This part carries a removable tube on a vacuum flange. Take its chamber end as z = 0.

- Flange, 304L: a 19.0 mm hole from z = 0 to 3.4, then a 22.3 mm socket to z = 11.4. A 1.5 mm thick lip surrounds the hole, flush with z = 0, for a permanent vacuum-tight joint made from that side.
- Tube: 18.95–19.15 mm, tilting 1° at most. Air pushes it inward with 29 N and it must not enter the chamber. Keep a 15.7 mm passage.
- Seal: a rubber ring, 18.72 mm bore and 2.62 mm cord, is pressed on the outer end at z = 35.2 by a loose metal ring. That ring's flat underside, 24.6 to 28.1 mm in diameter, then lands on the same end. Force is up to 635 N.
- Hand nut: 1-3/16-20 UN, minor diameter 28.8 mm, open end at z = 22.9 when closed; at least four threads engaged.

Bakes reach 150 °C. Make 600 a year.

A weld to a 304L flange calls for 304L here too. The spigot is 18.9 mm outside and 15.9 mm inside, which gives a 1.5 mm lip to match the flange's. Behind it, the 22.2 mm neck stands on the socket's step.

The tube bore is 19.3 mm and 25.4 mm deep. The slimmest tube tilts by atan(0.35/25.1) = 0.8°, and the shoulder down to 15.9 mm takes the air load.

The thread is 30.16 mm across and runs from z = 23.6 to 32.4. Less its chamfers, 6.9 mm remains, or 5.4 pitches. It runs out into the neck below. Above it, a plain 28.2 mm nose passes inside the nut's thread and carries the seat, flat from 19.9 to 27.8 mm.

It is turned from 32 mm bar in two chuckings. The second grips the neck and cuts seat, bore and thread together, so they run true to each other.

The model, in CadQuery:

```python
"""Body."""

import cadquery as cq

FLOOR_DEPTH = 1.3
SOCKET_Z = 4.7
THROUGH_D = 15.9  # clear bore
WELD_LIP = 1.5
SPIGOT_D = THROUGH_D + 2 * WELD_LIP
TUBE_D = 19.05
BORE_D, BORE_CHAMFER = TUBE_D + 0.25, 0.3
BODY_L, NECK_D, NECK_L = 35.2, 22.2, 23.6
SPIGOT_L = SOCKET_Z - FLOOR_DEPTH
NOSE_D, NOSE_L = 28.2, 2.8
THREAD_D = 30.16
THREAD_CHAMFER = 0.9
TUBE_DEPTH = 25.4  # down to the shoulder that stops the tube
EDGE = 0.2  # broken edges

shoulder, stop = BODY_L - NOSE_L, BODY_L - TUBE_DEPTH
body = (
    cq.Workplane("XZ")
    .polyline([
        (THROUGH_D / 2, 0),
        (SPIGOT_D / 2, 0),
        (SPIGOT_D / 2, SPIGOT_L),
        (NECK_D / 2 - BORE_CHAMFER, SPIGOT_L),
        (NECK_D / 2, SPIGOT_L + BORE_CHAMFER),
        (NECK_D / 2, NECK_L),
        (THREAD_D / 2 - THREAD_CHAMFER, NECK_L),
        (THREAD_D / 2, NECK_L + THREAD_CHAMFER),
        (THREAD_D / 2, shoulder - (THREAD_D - NOSE_D) / 2),
        (NOSE_D / 2, shoulder),
        (NOSE_D / 2, BODY_L - EDGE),
        (NOSE_D / 2 - EDGE, BODY_L),
        (BORE_D / 2 + BORE_CHAMFER, BODY_L),
        (BORE_D / 2, BODY_L - BORE_CHAMFER),
        (BORE_D / 2, stop),
        (THROUGH_D / 2, stop),
    ])
    .close()
    .revolve(360, (0, 0), (0, 1))
)

result = body
```
